A launch chute on a sewer crawler's nose swings on a 5 mm cross pin. One arm on each side holds the pin and ties the rear yoke to the camera's collar. This is the arm on one side. Datum: pin centre, on the nose's mid-plane; x forward, z up.

- Pin: held tight, so that it cannot turn or creep. Up to 260 N per arm.
- Yoke: side face 24.5 mm off the mid-plane, M4 threads at x −11, z −30 and x −19, z −23.
- Collar: rear face at x 90, M3 thread 23 mm off the mid-plane, z −19.5.
- Cross tie: M4 end at x 60, z −34.5, its face 31 mm off the mid-plane.
- The chute swings between the arms. Its sides are 24 mm off the mid-plane, with screw heads to 25.7 mm ahead of x 17.
- The nose takes knocks of 200 N, in sewage. 60 a year.

Four fixings lie in three different planes, which a folded strip reaches without any welding. I cut it from 2 mm 304 sheet and bend it three times.

The rear lies flat on the yoke and carries the ear for the pin, 12 mm wide, with 3.5 mm of steel beside the hole. There the chute's side passes with 0.5 mm to spare. Farther forward its screw heads would strike, so a joggle of two 30 degree bends steps the arm out by 6.5 mm. That also brings it to the face of the cross tie. At the front a 90 degree foot turns inward onto the collar.

The strip is 17 mm deep, so it is stiff against up and down loads, and it dips in a tab to reach the tie.

The pin's hole is 0.03 mm under size, for a press fit. It is reamed in a jig, since a laser-cut hole is not accurate enough for that.

The model, in CadQuery:

```python
"""Near arm, the left one as one looks forward.
Here x runs backward, y up, and z outward from the yoke's side face; the pin's centre is at x -190, y 89."""

from math import cos, radians, sin
import cadquery as cq

PRESS = 0.03                    # a pressed shaft is this much over its hole
CLEAR = {2: 2.4, 2.5: 2.9, 3: 3.4, 4: 4.5, 5: 5.5}
YOKE_Y = 24.5
YOKE_LOW = 49
YOKE_TOP = 72
ARM_SCREWS = [(-179, 59), (-171, 66)]
EAR = (-190, 89)
TAB = (-250, 54.5)
EAR_PIN = 5
ARM_T = 2
ARM_Y = 31
ARM_LOW = 61
ARM_TOP = 78
ARM_JOGGLE = -204
ARM_FOOT_Y = 23
COLLAR_X = -280


def polygon(points):
    """A polygon's face; a corner with a third number is rounded to that radius."""
    face = cq.Face.makeFromWires(cq.Wire.makePolygon([cq.Vector(*p[:2]) for p in points], close=True))
    for p in points:
        if len(p) > 2:
            corner = min(face.Vertices(), key=lambda v: (v.Center() - cq.Vector(*p[:2])).Length)
            face = face.fillet2D(p[2], [corner])
    return face


def k_factor(t, r):
    return 0.38 if r <= t else 0.43


def allowance(angle, t, r):
    return radians(abs(angle)) * (r + k_factor(t, r) * t)


def joggle(offset, angle, t):
    """Two opposite bends of radius t: the distance between their lines, and the length that they use up."""
    a = radians(angle)
    slope = (offset - 3 * t * (1 - cos(a))) / sin(a)
    return slope + allowance(angle, t, t), 2 * allowance(angle, t, t) + slope - 3 * t * sin(a) - slope * cos(a)


ARM_STEP, ARM_SPARE = joggle(ARM_Y - YOKE_Y, 30, ARM_T)
ARM_FOOT_Z = (ARM_LOW + ARM_TOP) / 2


def arm_profile():
    """The bent sheet seen along y, wider than the arm."""
    t, rise, foot = ARM_T, ARM_Y - YOKE_Y, ARM_FOOT_Y - YOKE_Y - 5
    sa, ca = sin(radians(30)), cos(radians(30))
    half = allowance(30, t, t) / 2
    x0 = ARM_JOGGLE + half                          # the joggle's two ends
    x1 = ARM_JOGGLE - ARM_STEP - half + ARM_SPARE
    x2 = COLLAR_X + 2 * t                           # where the foot's bend starts
    return (
        cq.Workplane("XZ")
        .moveTo(-160, 0)
        .lineTo(x0, 0)
        .tangentArcPoint((x0 - 2 * t * sa, 2 * t * (1 - ca)), relative=False)
        .lineTo(x1 + t * sa, rise - t * (1 - ca))
        .tangentArcPoint((x1, rise), relative=False)
        .lineTo(x2, rise)
        .tangentArcPoint((x2 - t, rise - t), relative=False)
        .lineTo(x2 - t, foot)
        .lineTo(COLLAR_X, foot)
        .lineTo(COLLAR_X, rise - t)
        .tangentArcPoint((x2, rise + t), relative=False)
        .lineTo(x1, rise + t)
        .tangentArcPoint((x1 + 2 * t * sa, rise - t + 2 * t * ca), relative=False)
        .lineTo(x0 - t * sa, 2 * t - t * ca)
        .tangentArcPoint((x0, t), relative=False)
        .lineTo(-160, t)
        .close()
    )


def arm_outline():
    """Side view of the arm with its ear and tab."""
    (ex, ez), (tx, tz), low = EAR, TAB, YOKE_LOW + 2
    return polygon([
        (COLLAR_X - 5, ARM_LOW), (tx - 6, ARM_LOW, 1), (tx - 8.5, tz - 3.5, 1.5), (tx + 5, tz - 7, 1.5), (tx + 9, ARM_LOW, 1),
        (-231 + ARM_SPARE, ARM_LOW, 10), (-220 + ARM_SPARE, low, 6), (-167, low, 2), (-167, YOKE_TOP, 2), (ex + 6, YOKE_TOP, 3),
        (ex + 6, ez + 6, 5.9), (ex - 6, ez + 6, 5.9), (ex - 6, ARM_TOP, 6), (COLLAR_X - 5, ARM_TOP)])


side = cq.Workplane(obj=cq.Solid.extrudeLinear(arm_outline(), cq.Vector(0, 0, 20))).translate((0, 0, -10))
screw_holes = cq.Workplane("XY").pushPoints(ARM_SCREWS + [TAB]).circle(CLEAR[4] / 2).extrude(10)
pin_hole = cq.Workplane("XY").center(*EAR).circle((EAR_PIN - PRESS) / 2).extrude(10)
foot_hole = (
    cq.Workplane("YZ", origin=(COLLAR_X, 0, 0))
    .center(ARM_FOOT_Z, ARM_FOOT_Y - YOKE_Y)
    .circle(CLEAR[3] / 2)
    .extrude(ARM_T)
)

arm = (
    arm_profile()
    .extrude(-100)
    .intersect(side)
    .faces("<Z").edges("|X").fillet(2)
    .cut(screw_holes)
    .cut(pin_hole)
    .cut(foot_hole)
)

result = arm
```
